Leads about 60 W of heat from a boat's propulsion motor, inside the hull, to a plate in the sea.

- Datum: the inner face of the sea plate, at the centre of the hull window. The plate is aluminium, 76 x 76 x 4 mm, with a 5.5 mm centre hole through which a zinc anode's M5 screw comes up. The plate is glued to the hull all round the window, and this part is glued to the plate, to keep out the sea that comes up round the screw.
- The window through the 3.2 mm plastic hull is 46 mm square with 5 mm corners.
- The motor sits in an aluminium jacket 55 mm in diameter. Its axis passes 63.3 mm above the datum and rises forward at 21.1 degrees to the plate.
- Along that axis the jacket reaches 36 mm aft and 17 mm forward of the point above the datum.
- Heat-conducting paste fills the joint to the jacket.
- The motor must still lift out. Four parts a year.

The heat needs a short, thick metal path through a small window. A solid block of 6061-T6, 44 mm square, fills the window with 1 mm to spare on each side. It is milled, which suits four a year.

Its top is a cradle of 27.6 mm radius, cut along the tilted motor axis. That leaves 0.1 mm for paste under the jacket. The cradle stays below the jacket's middle, so the motor can slide forward and lift out.

Under the axis the block is 34 mm high at its centre, and about 37 mm on average. Conduction costs 60 x 0.037 / (167 x 0.00194) = 7 K. The paste adds two or three kelvin over some 2,400 mm². The glue under the block must be pressed thin: 0.05 mm of plain epoxy, at 0.2 W/m K, costs 60 x 0.00005 / (0.2 x 0.00194) = 8 K.

Together these take about 18 K of the 30 K expected between jacket and sea, which leaves 12 K for the step from plate to water. Over the 4,800 mm² of plate outside the anode, that needs 60 / (12 x 0.0048), or about 1,000 W/m² K. Water streaming past at a few knots gives more than that. Still water gives only a few hundred, so at full power with the boat held still the jacket runs hotter.

An M5 thread, 16 mm deep in the base, takes the anode's screw. The same screw draws plate and block together and connects the zinc to both. It does not seal its hole: the glue between plate and block does, also while the anode is being changed.

CAD program (CadQuery, mm):

```python
"""Motor cooler. Reaches through the hull's bottom to the keel plate. At full power the 60 W that a drive loses leave its jacket about 30 K warmer than the sea."""

import math
import cadquery as cq


def tan(angle):
    return math.tan(math.radians(angle))


BOND = 0.15
LENGTH = 1910
HULL_WIDTH = 400
LINES = [
    (0, 140, 166, 98, 45, 400, 6, 10),
    (175, 172, 138, 124, 56, 417, 9, 12),
    (350, 192, 110, 146, 68, 440, 14, 14),
    (525, HULL_WIDTH / 2, 82, 154, 82, 461, 20, 15),
    (700, HULL_WIDTH / 2, 54, 150, 94, 478, 30, 15),
    (900, 196, 40, 130, 96, 492, 46, 15),
    (1100, 186, 38, 102, 86, 508, 56, 15),
    (1270, 172, 40, 74, 68, 521, 63, 15),
    (1480, 146, 44, 44, 42, 534, 70, 15),
    (1680, 100, 50, 24, 23, 548, 59, 14),
    (1810, 58, 56, 17, 15, 548, 33, 13),
    (LENGTH, 27, 64, 14, 11, 537, 10, 13),
]
RUN_FALL = (LINES[0][2] - LINES[1][2]) / LINES[1][0]
RUN = cq.Plane((0, 0, LINES[0][2]), (1, 0, -RUN_FALL), (RUN_FALL, 0, 1))  # the flat of the bottom aft
SHAFT_RAKE = 12
SHAFT = cq.Plane((128, 0, 69.5), (-tan(SHAFT_RAKE), 0, 1), (1, 0, tan(SHAFT_RAKE)))
HOUSING_ENDS = (275, 348)
MOTOR_Z = HOUSING_ENDS[1] + 5
JACKET_D = 55
PASTE = 0.1
COOLER = cq.Location(RUN) * cq.Location((500, 0, -BOND))
COOLER_SIZE = 44
COOLER_CORNER = 4


def cooler_axis():
    """The shaft line, in the cooler's frame."""
    return COOLER.inverse * cq.Location(SHAFT)


jacket = (
    cq.Workplane(cq.Plane(cooler_axis() * cq.Location((0, 0, MOTOR_Z))))
    .circle(JACKET_D / 2 + PASTE)
    .extrude(80, both=True)
)

result = (
    cq.Workplane("XY")
    .box(COOLER_SIZE, COOLER_SIZE, 60, centered=(True, True, False))
    .edges("|Z")
    .fillet(COOLER_CORNER)
    .cut(jacket)
    .faces("<Z")
    .workplane(origin=(0, 0, 0))
    .hole(5, 16)
)
```
